Between the two belt stages of a turntable drive, this vertical shaft carries both pulleys and turns at 17 rpm with up to 1 N m. Measured down from the upper face of the upper bearing, two 608 bearings (bore 8 mm) lie at 0 to 7 and 18 to 25 mm, a loose collar at 25 to 31.5, a large pulley at 31.5 to 46.5 and a small one at 46.5 to 66.7; both pulleys have 8 mm bores and M4 set screws, at 34.5 and 50.3 mm. The small pulley's belt pulls 116 N sideways, 39 mm below the middle of the lower bearing. Above the upper bearing the housing leaves an opening of 19 mm, through which the shaft is fitted. It runs in a closed but possibly damp base, and 400 are made a year.

Everything on this shaft has a bore of 8, so it is one plain diameter, 67 long, with a head of 12 × 3 at the top. The head rests on the upper bearing's inner ring and keeps the shaft from dropping through; it passes the 19 mm opening.

The belt's pull gives 116 × 39 = 4.5 N m at the lower bearing. On 8 mm that is 4500 / 50 = 90 MPa, to which the other belt's pull and the pretension of both add; stainless steel 303 yields at about 240 MPa. It also turns freely and needs no coating in the damp base.

A flat 0.5 deep runs over the lower 35 mm, under both set screws, so they carry the torque squarely and their burrs do not lock the pulleys on. It ends below the bearings, which keep a full round seat. The slender bar is turned against a tailstock, hence the centre hole in its lower end.

CAD program (build123d, mm):

```python
"""Countershaft. Its lower end is at z = 0, and the upper face of the upper bearing, where the head rests, at z = 67."""

import math
from build123d import *

ON = (Align.CENTER, Align.CENTER, Align.MIN)


def outline(points):
    """A face within corners (x, y) or (x, y, corner radius)."""
    edges, ends = [], []
    for before, corner, after in zip(points[-1:] + points, points, points[1:] + points[:1]):
        p = Vector(*corner[:2])
        if len(corner) == 2:
            ends.append((p, p))
            continue
        a, b = (Vector(*before[:2]) - p).normalized(), (Vector(*after[:2]) - p).normalized()
        half = math.acos(a.dot(b)) / 2
        reach = corner[2] / math.tan(half)
        ends.append((p + a * reach, p + b * reach))
        edges.append(Edge.make_three_point_arc(ends[-1][0], p + (a + b).normalized() * corner[2] * (1 / math.sin(half) - 1), ends[-1][1]))
    edges += [Edge.make_line(u[1], v[0]) for u, v in zip(ends, ends[1:] + ends[:1]) if (u[1] - v[0]).length > 1e-6]
    face = Face(Wire(edges))
    return face if face.normal_at().Z > 0 else -face


COUNTERSHAFT_L, COUNTERSHAFT_FLAT = 67, (3.5, 35)  # length under the head; height and length of the flat
CENTRE_HOLE = (3, 2.6)  # 60 degrees, for the tailstock
COUNTERSHAFT_PROFILE = [(0, CENTRE_HOLE[1]), (CENTRE_HOLE[0] / 2, 0), (3.5, 0), (4, 0.5), (4, COUNTERSHAFT_L), (6, COUNTERSHAFT_L), (6, COUNTERSHAFT_L + 2.5), (5.5, COUNTERSHAFT_L + 3), (0, COUNTERSHAFT_L + 3)]

with BuildPart() as shaft:
    revolve(Plane.XZ * outline(COUNTERSHAFT_PROFILE), Axis.Z)
    with Locations((COUNTERSHAFT_FLAT[0] + 1, 0, 0)):
        Box(2, 8, COUNTERSHAFT_FLAT[1], align=ON, mode=Mode.SUBTRACT)

result = shaft.part
```
